A small pool robot steadies itself on two free castors, one at each end. Please design the roller that runs in them.

Datum is the roller's axis. It turns on a fixed stainless pin, Ø4 mm, between fork arms 12.1 mm apart. The fork's crown is 15.5 mm above the axis, and the floor is 14.15 mm below it when the robot stands level and the fork is pushed fully up; the fork can drop 0.2 mm from there, and its tilt on the loose stem then lowers the axis by another 0.16 mm. The roller should then just clear the floor, and touch as soon as the robot tips.

It turns at up to 180 rpm under water, with grit about and no grease. The worst load is 22 N, when a full robot is set down nose first on paving. The floor is soft vinyl liner, and the castor also swivels on the spot. Quantity: 100,000 a year.

Running wet and ungreased on stainless steel points to acetal. The pressure in the bore is low: 22 N / (4 x 11.3 mm) = 0.5 MPa.

A diameter of 28 mm would leave 0.15 mm under the roller when the robot is level, but only with the fork up and the roller centred on its pin. The fork drops 0.2 mm, its tilt takes the axis down another 0.16 mm and the roller drops 0.15 mm on the pin, so it would lack 0.36 mm and rest on the floor. The diameter is therefore 27 mm, which leaves 14.15 - 0.2 - 0.16 - 0.15 - 13.5 = 0.14 mm. The tread is crowned and falls 3 mm toward each edge, so no corner digs into the liner when the castor swivels.

The rim is 10.5 mm wide. The hub is longer, 11.3 mm, so only its small end faces can rub on the fork, with 0.8 mm of end play. The bore has 0.15 mm of play a side in the middle and slightly more at the ends, for draft.

It is injection moulded and parted in its middle plane. A 2.4 mm web with four ribs on each face joins hub and rim. The rim, about 4 mm thick at its crown, remains the thickest section.

The part in FreeCAD (millimetres):

```python
"""Guide roller."""

import math

import FreeCAD as App
import Part
from FreeCAD import Vector

FINE_DRAFT = 0.6  # degrees: on ribs, bores and deep cores
ROLLER_R = 13.5  # clears the floor even with all play in fork and pin taken up
ROLLER_W = 10.5
ROLLER_PIN_D = 4

ORIGIN, X_AXIS, Z_AXIS = Vector(0, 0, 0), Vector(1, 0, 0), Vector(0, 0, 1)


def block(x0, x1, y0, y1, z0, z1, angle=FINE_DRAFT):
    """A rib, pad or pocket, true to size at z0."""
    inset = (z1 - z0) * math.tan(math.radians(angle))
    # a wedge narrows along y, so it is stood up onto z
    wedge = Part.makeWedge(x0, z0, -y1, -y1 + inset, x0 + inset, x1, z1, -y0, -y0 - inset, x1 - inset)
    return wedge.rotated(ORIGIN, X_AXIS, 90)


def make_guide_roller():
    half, bore, rim = ROLLER_W / 2, ROLLER_PIN_D / 2 + 0.15, ROLLER_R - 4
    corners = [(rim + 1, half), (rim, half), (rim - 0.2, 1.2), (bore + 2.2, 1.2), (bore + 2, half + 0.4), (bore + 0.06, half + 0.4), (bore, 0), (ROLLER_R, 0)]
    points = [Vector(x, 0, z) for x, z in corners]

    # the tread leaves the middle plane along (-0.02, 1)
    start, end = points[-1], points[0]
    inward = Vector(-1, 0, -0.02).normalize()
    chord = end - start
    radius = chord.dot(chord) / (2 * chord.dot(inward))
    centre = start + inward * radius
    middle = centre + ((start + end) * 0.5 - centre).normalize() * radius
    tread = Part.Arc(start, middle, end).toShape()

    profile = Part.Face(Part.Wire(Part.makePolygon(points).Edges + [tread]))
    roller = profile.revolve(ORIGIN, Z_AXIS, 360)

    rib = block(bore + 1, rim + 0.5, -0.7, 0.7, 0, half - 1.2)
    ribs = [rib.rotated(ORIGIN, Z_AXIS, angle) for angle in (45, 135, 225, 315)]
    roller = roller.multiFuse(ribs).removeSplitter()
    return roller.fuse(roller.mirror(ORIGIN, Z_AXIS)).removeSplitter()


result = make_guide_roller()
Part.show(result)
```
